- Job: the pump cylinder of a hand-primed siphon for beer and wine. The user holds it and watches the liquid through it.
- Datum: its lower end, z = 0.
- Foot (ABS): socket 20.96 mm at z = 0, opening to 21.13 mm at z = 8. The joint is permanent and leak-tight.
- A loose ring, 19.4 mm across, lies level with the socket's floor and must be trapped by the barrel's end.
- Collar (ABS): socket 21.18 mm at z = 399.5, closing to 20.96 mm at its shoulder, z = 410. Above that is a 19 mm throat.
- A sliding lip seal, 18.7 mm across as fitted, enters from the top and works from z = 28 upward. It needs at least 0.3 mm of squeeze on the diameter.
- Pressure: 1.2 bar at worst. Falls of 1 m happen.
- 50,000 a year.

The liquid must show and both ends must bond to ABS, so this is clear acrylic tube, extruded, vacuum sized and sawn to 410 mm.

The sockets set 21 mm outside. An 18 mm bore gives the 18.7 mm lip 0.7 mm of squeeze, and still 0.5 mm if the extruded bore comes out 0.2 mm large. The 1.5 mm wall carries 0.12 × 9 / 1.5 = 0.7 N/mm² at 1.2 bar, which is slight.

The lower end stays square, so it covers the loose ring by 0.7 mm a side. The upper end is countersunk at 45 degrees to 19.2 mm. That is wider than the collar's 19 mm throat, so the lip meets a slope and no square step.

Acrylic is brittle. The 1 m fall has to be tried on the finished assembly.

The model, in OpenSCAD:

```openscad
// Barrel.

$fn = 96;

barrel_d = 21;
barrel_bore = 18;
barrel_l = 410;
barrel_mouth = 19.2;  // countersunk, to lead the seal's lip in

module barrel() {
    chamfer = (barrel_mouth - barrel_bore) / 2;

    rotate_extrude()
        polygon([
            [barrel_bore / 2, 0],
            [barrel_d / 2, 0],
            [barrel_d / 2, barrel_l],
            [barrel_mouth / 2, barrel_l],
            [barrel_bore / 2, barrel_l - chamfer]
        ]);
}

barrel();
```
